The nozzle assembly of a laser cutting head hangs under a gas block, and one part has to clamp it there. Heights are measured down from the block's lower face.

- The nozzle's cone has a flange 32 mm across, whose underside lies at 11 mm. Below it the cone is at most 26 mm across. An insulator already centres the cone.
- The block offers two M3 threads, 41 mm apart across the beam's axis.
- Nitrogen at 25 bar pushes the flange down with 680 N (2.5 MPa x 272 mm²).
- The clamp also earths the cone to the block.
- It must come off downward, over the cone.
- A plate stands 24 mm behind the axis; a groove in it, 18 mm wide and 2 mm deep, is free.
- Workshop air, with some spatter from the cut.
- 300 a year.

The ring must press the flange up against 680 N without steering the cone, which the insulator centres. So it floats: the 26.5 mm bore has 0.25 mm of play round the cone, and a 32.5 mm counterbore leaves a 2 mm lip under the flange. Its top stops 0.5 mm short of the block, so the screws pull on the cone and not on the block's face.

I turn it from 6061-T6, 50 mm across and 12.5 mm high. At the screws, its weakest place, the gas alone bends it with 42 MPa (170 N x 9.3 / (5.35 x 6.5² / 6)). Screws tightened to 1000 N each make that about 124 MPa (42 x 2000 / 680), still under half the yield of 6061-T6.

The screw heads sit in seats 6 mm deep, milled out through the rim; closed counterbores would leave a wall of only 1.25 mm there. At the back the ring enters the plate's groove by 1 mm.

It is anodised black, but lip and screw seats stay bare, since anodising would insulate the cone from earth.

CAD program (build123d, mm):

```python
"""Locking ring. Two screws in its rim draw the cone onto the insulator, a ceramic ring, and that into the gas block.

z runs up from the nozzle's tip; the gas block's lower face lies at z = 86.
"""

from typing import NamedTuple
from build123d import *

RIGHT, LEFT, BACK, FRONT, UP, DOWN = (Vector(v) for v in ((1, 0, 0), (-1, 0, 0), (0, 1, 0), (0, -1, 0), (0, 0, 1), (0, 0, -1)))
CUT = Mode.SUBTRACT
ZERO = [(0, 0, 0)]


def both(half, mid=0):
    return (mid - half, mid + half)


def grid(xs, ys, zs):
    """All points with these coordinates; each is one number or several."""
    xs, ys, zs = (v if isinstance(v, (list, tuple)) else [v] for v in (xs, ys, zs))
    return [Vector(x, y, z) for x in xs for y in ys for z in zs]


def point_in(frame, at):
    return (frame * Pos(Vector(at))).position


def way_in(frame, way):
    return point_in(frame, way) - frame.position


class Screws(NamedTuple):
    """Like screws: where their heads bear, the way they are driven, and the thickness that they clamp."""

    head: str
    d: int
    length: int
    at: list
    way: Vector
    grip: float
    lock: str = ""

    def within(self, *frames):
        return self._replace(at=[point_in(f, p) for f in frames for p in self.at], way=way_in(frames[0], self.way))


CLEARANCE = {3: 3.4, 4: 4.5, 4.2: 4.5, 5: 5.5, 6: 6.6, 8: 9}
COUNTERBORE = {3: 6.5, 4: 8, 5: 9.5, 6: 11, 8: 14.5}
BEVEL = 0.5
CONE_TOP = 75
CONE_D = 26
RING_Z = (73, 85.5)
RING_D = 50
CERAMIC_D = (28, 32)
GAS_BOSS_Z = 86
RING_PLAY = 0.5
RING_SCREWS = Screws("Cap", 3, 12, grid(both(20.5), 0, RING_Z[0] + 6), UP, GAS_BOSS_Z - RING_Z[0] - 6)


def block(xs, ys, zs, mode=Mode.ADD, r=0, along=Axis.Z):
    """A box between these coordinates; r rounds its edges along one axis."""
    low = Vector(min(xs), min(ys), min(zs))
    box = Solid.make_box(*(Vector(max(xs), max(ys), max(zs)) - low), Plane(low))
    add(box.fillet(r, box.edges().filter_by(along)) if r else box, mode=mode)


def rods(points, way, d, span, mode=Mode.ADD):
    """A cylinder at each point, over span (a length, or from and to) along way."""
    start, end = span if isinstance(span, tuple) else (0, span)
    add([Solid.make_cylinder(d / 2, end - start, Plane(Vector(p) + way * start, z_dir=way)) for p in points], mode=mode)


def holes(points, way, d, span):
    rods(points, way, d, span, CUT)


def clear(screws, sunk=0):
    """Clearance holes, counterbored over the length sunk from the heads' seats, against the way the screws are driven."""
    holes(screws.at, screws.way, CLEARANCE[screws.d], screws.grip)
    if sunk:
        holes(screws.at, -screws.way, COUNTERBORE[screws.d], sunk)


RING_BORES = [d + RING_PLAY for d in (CONE_D, CERAMIC_D[1])]

with BuildPart() as ring:
    rods(ZERO, UP, RING_D, RING_Z)
    chamfer(ring.edges().filter_by(GeomType.CIRCLE), BEVEL)
    holes(ZERO, UP, RING_BORES[0], RING_Z)
    holes(ZERO, UP, RING_BORES[1], (CONE_TOP, RING_Z[1]))
    clear(RING_SCREWS, sunk=RING_D)
    for at in RING_SCREWS.at:
        block((at.X, 2 * at.X), both(COUNTERBORE[RING_SCREWS.d] / 2), (RING_Z[0], at.Z), CUT)

result = ring.part
```
